Current for a relay's 24 V coil, about 50 mA, enters through a blade that plugs into a socket and has to be soldered to a tag on the coil. Taking heights from the socket's face, the blade is 4.75 x 0.51 mm and reaches 7.14 down, and it is held in a 5.75 x 0.45 mm slot in a plastic floor between 1.56 and 3.86 up. The tag is an upright plate 0.6 mm thick, square to the blade's faces and in line with the middle of their width; it stands free from 12.3 to 15.9 up and from 1.25 to 3.55 behind the blade's middle plane, and it arrives from the rear when the coil slides in. The blade stands an 80 N push and a 98 N pull and takes a soldered wire. Yearly need: 1,000,000.

The tag comes from behind, so the joint has to be open toward the rear. I end the terminal in a fork, bent back through 90 degrees, that straddles the tag. Its slot is 0.8 mm wide for the 0.6 mm tag, which leaves 0.1 mm each side for solder.

The part is stamped from 0.51 mm C260 brass, tinned so that it solders readily, and the fork is bent in the die. The inside radius is 0.5 mm, about the sheet's thickness. The stem is 4 mm wide and narrows to 2.2 mm for the bend and the fork, ample for 50 mA.

The blade's forces stay out of the solder joint. Shoulders 7.9 mm wide on top of the floor take the pull, and a tongue lanced out below it after insertion takes the push. A 2 mm hole in the blade takes a wire.

CAD program (FreeCAD, mm):

```python
"""Coil terminal. Its fork is bent back toward the rear (-y), where it straddles the coil's tag.

Heights (z) start at the blade's tip, 7.14 below the socket's face.
"""

import FreeCAD as App
import Part
from FreeCAD import Vector

CORNER_R = 0.3
BLADE_W, BLADE_T, BLADE_L, BLADE_CHAMFER = 4.75, 0.51, 7.14, 1.1  # the tips' edges are only tumbled, not coined
BLADE_HOLE, BLADE_HOLE_Z = 2, 3.6
ROOT_W, SHOULDER_W, SHOULDER_H, STEM_W = 5.6, 7.9, 1.5, 4
LANCE_W, LANCE_L, LANCE_OUT = 2.2, 1.4, 0.6
FORK_W, FORK_L, FORK_SLOT, FORK_R, FORK_Z = 2.2, 1.9, 0.8, 0.5, 21.8  # FORK_Z is the underside
UNDER_Z = 8.7
FLOOR_Z = 11
FORK_BEND_Z = FORK_Z - FORK_R
X, Y, Z = Vector(1, 0, 0), Vector(0, 1, 0), Vector(0, 0, 1)

staked = True


def strip(width, height, z):
    """A piece of the sheet, centred on the z axis, standing on height z."""
    return Part.makeBox(width, BLADE_T, height, Vector(-width / 2, -BLADE_T / 2, z))


def edges_along(shape, direction):
    """The straight edges of a shape that run parallel to a direction."""
    return [e for e in shape.Edges if abs(e.tangentAt(e.FirstParameter).dot(direction)) > 0.999]


# The terminal as stamped, from the blade's tip upward. It ends at the bend of the fork.
top = FORK_BEND_Z - FORK_R
root = strip(ROOT_W, FLOOR_Z - BLADE_L, BLADE_L)
root = root.makeFillet(
    CORNER_R, [e for e in edges_along(root, Y) if e.CenterOfMass.z < (BLADE_L + FLOOR_Z) / 2]
)
blade = strip(BLADE_W, BLADE_L, 0)
blade = blade.makeChamfer(
    BLADE_CHAMFER, [e for e in edges_along(blade, Y) if e.CenterOfMass.z < BLADE_L / 2]
)
blade_hole = Part.makeCylinder(BLADE_HOLE / 2, 2 * BLADE_T, Vector(0, -BLADE_T, BLADE_HOLE_Z), Y)
shoulders = strip(SHOULDER_W, SHOULDER_H, FLOOR_Z)
shoulders = shoulders.makeFillet(CORNER_R, edges_along(shoulders, Y))
stem = strip(STEM_W, top - FLOOR_Z, FLOOR_Z)
stem = stem.makeFillet(
    CORNER_R, [e for e in edges_along(stem, Y) if e.CenterOfMass.z > (FLOOR_Z + top) / 2]
)
neck = strip(FORK_W, FORK_R, top)
terminal = root.multiFuse([blade, shoulders, stem, neck]).cut(blade_hole).removeSplitter()

# The shoulders stand on the floor and take a pull. Under the floor a tongue is lanced through the whole thickness; its end takes a push.
if staked:
    window = strip(LANCE_W, LANCE_L, UNDER_Z - LANCE_L)
    lance = Vector(-LANCE_W / 2, -BLADE_T / 2, UNDER_Z - LANCE_L)
    outline = Part.makePolygon([
        lance,
        lance + Vector(0, BLADE_T, 0),
        lance + Vector(0, BLADE_T + LANCE_OUT, LANCE_L),
        lance + Vector(0, LANCE_OUT, LANCE_L),
        lance,
    ])
    tongue = Part.Face(outline).extrude(X * LANCE_W)
    terminal = terminal.cut(window).fuse(tongue)

bend_y = -BLADE_T / 2 - FORK_R
bend = Part.makePlane(
    FORK_W, BLADE_T, Vector(-FORK_W / 2, -BLADE_T / 2, FORK_BEND_Z)
).revolve(Vector(0, bend_y, FORK_BEND_Z), X, 90)

# The coil terminal's two tines, from the end of its bend.
fork_y = bend_y - FORK_L
slot = Part.makeBox(FORK_SLOT, FORK_L - CORNER_R, BLADE_T, Vector(-FORK_SLOT / 2, fork_y, FORK_Z))
fork = Part.makeBox(FORK_W, FORK_L, BLADE_T, Vector(-FORK_W / 2, fork_y, FORK_Z)).cut(slot)
fork = fork.makeFillet(
    CORNER_R, [e for e in edges_along(fork, Z) if e.CenterOfMass.y < fork_y + FORK_L / 2]
)

result = terminal.multiFuse([bend, fork]).removeSplitter()
Part.show(result)
```
